We need the table that a glass slide lies on in a student microscope; 50,000 a year. Take the light hole's centre on the top face as datum, x pointing away from the arm, z up.

The arm's flat front is at x = -30, from z = -10 down, with M2.5 threads at z = -16.5 and -33. Slides are 76 x 26 x 1 mm and lie across. Two spring clips stand on 6 mm posts at x = -23, y = ±19.5, each held by a 3 mm screw.

Below turns an aperture wheel, 45 mm across and 4.5 mm thick, on an axis at x = 18, its top face at z = -2.4. Its bore is 5.3 mm and its hub 3.6 mm long. A spring washer in a 0.7 mm gap and a 2.5 mm screw hold it up. Six V grooves, 0.45 mm deep with flanks at 30 degrees to the face, radiate in its top face to 8.5 mm from the axis, in line with its six holes, and should click. A finger must reach its rim at the front.

A child's hand may press down with 30 N at x = 34.5.

The hand's 30 N acts 64.5 mm from the arm, a moment of 1,935 Nmm. That decides the material and the bracket. The stage is moulded in PBT with 30% glass, which is stiff and creeps little.

The bracket reaches 40 mm below the top face, so its lower edge is 23.5 mm below the upper screw, and that screw pulls about 82 N. Two gussets carry the load from the plate into the bracket. Oval seats sink the screw heads.

The plate is 69 x 59 mm and 2 mm thick, with a 7 mm skirt that stiffens it and hides the wheel. A 27 mm window in the front skirt lets the wheel's rim stand out 2 mm for a finger.

Underneath, a 5 mm stud carries the wheel. Three rounded ridges, 120 degrees apart, drop into its grooves, so it clicks at all six holes without a separate detent. The light hole is 8 mm. Cored bosses take the clips' thread-forming screws.

CAD program (CadQuery, mm):

```python
"""Stage."""

from math import cos, radians, tan
import cadquery as cq

WALL = 2
PLAY = 0.2
DRAFT = 0.6
WAVE_GAP = 0.7  # room for the wheel's spring washer
SCREW_HOLE = 2.9
STUD_D = 5  # stud that the wheel turns on
PILOT = {2.2: 1.7, 2.5: 2, 3: 2.4}  # holes for screws that form their own thread in plastic
FRONT = 11
AXIS_X = 41
STAGE_Z = 43
STAGE_SCREWS = (10, 26.5)
STAGE_X, STAGE_W, STAGE_H, BRACKET_W, BRACKET_T, BRACKET_H = (-30.5, 38.5), 59, 7, 14, 4.3, 40
WHEEL_X = 18
WHEEL_Z = -2.4
WHEEL_HUB = 3.6
WINDOW_W = 27
RECESS = (11, 7.4)  # oval seats of the bracket's screws
CLICK_R, CLICK_L, CLICK_DEPTH, CLICK_SLOPE = 1.2, 8, 0.45, 30  # three ridges under the stage drop into the wheel's V grooves
CLIP_X = -23
CLIP_Y = 19.5
STATIONS = (240, 0, 120)


def slope(length, angle=DRAFT):
    return length * tan(radians(angle))


def post(place, d, h, taper=DRAFT):
    """A round boss or hole that narrows by its draft; a negative height points down."""
    direction = cq.Vector(0, 0, 1 if h > 0 else -1)
    return cq.Solid.makeCone(d / 2, d / 2 - slope(abs(h), taper), abs(h), cq.Vector(*place), direction)


def wedge(*levels):
    """A loft between rectangles (height, from x, to x, width)."""
    wires = [
        cq.Wire.makePolygon(
            [cq.Vector(a, -w / 2, z), cq.Vector(b, -w / 2, z), cq.Vector(b, w / 2, z), cq.Vector(a, w / 2, z)],
            close=True,
        )
        for z, a, b, w in levels
    ]
    return cq.Workplane(obj=cq.Solid.makeLoft(wires, True))


back, middle, length = FRONT - AXIS_X, sum(STAGE_X) / 2, STAGE_X[1] - STAGE_X[0]


def tray(inset):
    plan = (
        cq.Sketch()
        .rect(length - 2 * inset, STAGE_W - 2 * inset)
        .vertices()
        .chamfer(2.8 - inset / 2)
        .reset()
        .vertices()
        .fillet(1)
        .reset()
    )
    return cq.Workplane("XY", origin=(middle, 0, -STAGE_H)).placeSketch(plan).extrude(STAGE_H - inset, taper=1)


stage = tray(0).cut(tray(WALL)).faces(">Z").edges().fillet(0.6)

# window for the wheel's rim
stage = stage.cut(
    cq.Workplane("XY", origin=(STAGE_X[1] - 1, 0, -STAGE_H)).box(
        4, WINDOW_W, STAGE_H - WALL, centered=(True, True, False)
    )
)

stage = stage.union(
    wedge((-WALL, back, back + BRACKET_T + 0.4, BRACKET_W + 0.8), (-BRACKET_H, back, back + BRACKET_T, BRACKET_W))
)
gusset = wedge((-WALL, back + 1, back + 18.5, 2), (-21, back + 1, back + 4, 1.6))
for side in (-1, 1):  # gussets
    stage = stage.union(gusset.translate((0, side * (BRACKET_W / 2 - 0.6), 0)))

screws = [(0, z - STAGE_Z) for z in STAGE_SCREWS]
stage = stage.cut(
    cq.Workplane("YZ", origin=(back + WALL, 0, 0)).pushPoints(screws).slot2D(*RECESS, 90).extrude(BRACKET_T)
)
stage = stage.cut(
    cq.Workplane("YZ", origin=(back, 0, 0)).pushPoints(screws).circle(SCREW_HOLE / 2).extrude(WALL)
)

stage = stage.union(
    cq.Workplane("XY", origin=(WHEEL_X, 0, -1)).circle(5).extrude(WHEEL_Z + 1 + PLAY / 2)
)
click_z = WHEEL_Z - CLICK_DEPTH + CLICK_R / cos(radians(CLICK_SLOPE))
ridge = cq.Workplane("YZ", origin=(WHEEL_X + 4, 0, click_z)).circle(CLICK_R).extrude(CLICK_L - 4)
for angle in STATIONS:
    stage = stage.union(ridge.rotate((WHEEL_X, 0, 0), (WHEEL_X, 0, 1), angle))

stud_end = (WHEEL_X, 0, WHEEL_Z - WHEEL_HUB - WAVE_GAP)
stage = stage.union(post(stud_end, STUD_D, 5, -DRAFT))
stage = stage.cut(post(stud_end, PILOT[2.5], 5.7))

for y in (-CLIP_Y, CLIP_Y):  # bosses for the clips' screws
    stage = stage.union(post((CLIP_X, y, -1), 6.4, 1 - STAGE_H))
    stage = stage.cut(post((CLIP_X, y, -STAGE_H), PILOT[3], STAGE_H))

stage = stage.cut(cq.Workplane("XY").circle(4).extrude(-WALL))  # light hole

result = stage
```
